A magnet head hangs from this piece and turns with it, ±170°, round a fixed upright shaft. Heights are below the wrist's underside: the shaft offers a 17 mm journal from 9.5 to 49 mm, for two 17 × 26 × 5 mm bearings. Two fork plates, 8 mm thick with inner faces 38 mm either side of the axis and 44 mm wide, hang from a level of 19.5 mm; each has M4 threads 13 mm and 3 mm dowels 6 mm either side of its middle. A 22 mm motor hangs 30 mm from the axis with its face at 13.5 mm and M2 threads on a 17 mm circle. A circuit board of 112 mm diameter lies on top, held by three M3 screws: one 48 mm from the axis, opposite the motor, and two 24 mm towards the motor and 41 mm to either side. A 3 mm stop pin stands 17.2 mm from the axis, 120° clockwise from the motor seen from above, and meets a like pin in the fixed sun gear over it. The magnet, 155.5 mm down, may be pushed sideways with 60 N. Build two a year.

The sideways push tries to tip the head, so the bearings need to stand well apart. I turn a 31 mm boss that reaches down to 50 mm, with one bearing at its foot and one in the top face, 35.5 mm between their middles. The lower one then carries 60 × 143.5 / 35.5 = 243 N. The boss still clears the motor by 3.5 mm.

The disc is 112 mm across, the same as the board, and covers the outer corners of the fork plates, which lie 51 mm from the axis. At 10 mm thick it takes counterbored M4 screws from above and lets the motor sink 6 mm into its underside, onto a 4 mm floor for the M2 screws. A 12 mm hole there lets the pinion's hub through.

Dowel holes set the fork plates, so their bearings line up. It is 6061: light and not magnetic. Turning gives the bearing seats; milling adds the motor bore and holes. Then it is tumbled and anodised.

The model, in CadQuery:

```python
"""Turntable."""

import math
import cadquery as cq

YAW_SWING = 170
YAW_BEARING = (17, 26, 5)
YAW_BEARINGS_Z = (-50, -14.5)
TABLE_BOSS = 31
GEAR_MODULE = 0.8
SUN_TEETH = 55
PINION_TEETH = 20
YAW_PIN, YAW_PIN_ANGLE = (3, 8), 60  # one pin in the turntable meets one in the sun gear: they spare the cables
YAW_PIN_R = YAW_PIN[0] / 2 / math.sin(math.radians(180 - YAW_SWING) / 2)
MOTOR_X, MOTOR_D, MOTOR_PCD, MOTOR_FACE_Z = GEAR_MODULE * (SUN_TEETH + PINION_TEETH) / 2, 22, 17, -13.5
TABLE_D = 112
TABLE_Z = (-19.5, -9.5)
WRIST_BOARD_SCREWS = [(-24, -41), (-24, 41), (48, 0)]
FORK_IN = 38
FORK = 8
FORK_SCREW_X = 13
SMALL_DOWEL, FORK_DOWEL_X = (3, 12), 6  # they put the bearings of both fork plates on one axis
TURNTABLE = [(11.5, YAW_BEARINGS_Z[0] + YAW_BEARING[2]), (12.995, YAW_BEARINGS_Z[0] + YAW_BEARING[2]), (12.995, YAW_BEARINGS_Z[0], .4), (TABLE_BOSS / 2, YAW_BEARINGS_Z[0], .5),
             (TABLE_BOSS / 2, TABLE_Z[0]), (TABLE_D / 2, TABLE_Z[0], 2), (TABLE_D / 2, TABLE_Z[1], .5), (12.995, TABLE_Z[1], .4), (12.995, YAW_BEARINGS_Z[1]), (11.5, YAW_BEARINGS_Z[1])]
METRIC = {2: (.4, 2.4, 4.4), 2.5: (.45, 2.9, 5), 3: (.5, 3.4, 6), 4: (.7, 4.5, 8), 5: (.8, 5.5, 10), 6: (1, 6.6, 11), 8: (1.25, 9, 15), 10: (1.5, 11, 18), 12: (1.75, 13.5, 20)}
SIDES = (1, -1)
DOWEL_FIT = .02  # a dowel's hole is so much under size at its fast end, and over at its loose end


def spin(profile):
    """A round piece from its half section. A third number chamfers that corner."""
    body = cq.Workplane("XZ").polyline([p[:2] for p in profile]).close().revolve(360, (0, 0), (0, 1))
    for r, z, *size in profile:
        if size:
            body = body.edges("%CIRCLE").filter(
                lambda e: abs(e.radius() - r) < .01 and abs(e.Center().z - z) < .01
            ).chamfer(size[0])
    return body


def blind(d, depth):
    return [(0, 0), (d / 2, 0), (d / 2, -depth), (0, -depth - .3 * d)]


FORK_DOWELS = [(x * FORK_DOWEL_X, y * (FORK_IN + FORK / 2)) for x in SIDES for y in SIDES]
FORK_SCREWS = [(x * FORK_SCREW_X, y * (FORK_IN + FORK / 2)) for x in SIDES for y in SIDES]

low, high = TABLE_Z
part = spin(TURNTABLE)

# wrist board and fork plates
part = (
    part.copyWorkplane(cq.Workplane("XY", origin=(0, 0, high)))
    .pushPoints(WRIST_BOARD_SCREWS).hole(3)
    .pushPoints(FORK_DOWELS).hole(SMALL_DOWEL[0] + DOWEL_FIT)
    .pushPoints(FORK_SCREWS).cboreHole(METRIC[4][1], METRIC[4][2], 4.3)
)

# motor pocket, from below
part = (
    part.copyWorkplane(cq.Workplane("XY", origin=(-MOTOR_X, 0, low)))
    .circle(MOTOR_D / 2).cutBlind(MOTOR_FACE_Z - low)
    .edges(cq.selectors.NearestToPointSelector((-MOTOR_X, 0, low))).chamfer(.4)
)

# motor shaft and screws
part = (
    part.copyWorkplane(cq.Workplane("XY", origin=(-MOTOR_X, 0, high)))
    .pushPoints([(0, 0)]).hole(12)
    .polarArray(MOTOR_PCD / 2, 60, 360, 3).hole(METRIC[2][1])
)

# yaw pin
angle = math.radians(YAW_PIN_ANGLE)
yaw_pin_hole = (
    cq.Workplane("XZ", origin=(YAW_PIN_R * math.cos(angle), YAW_PIN_R * math.sin(angle), high))
    .polyline(blind(YAW_PIN[0] - DOWEL_FIT, 6)).close()
    .revolve(360, (0, 0), (0, 1))
)

result = part.cut(yaw_pin_hole)
```
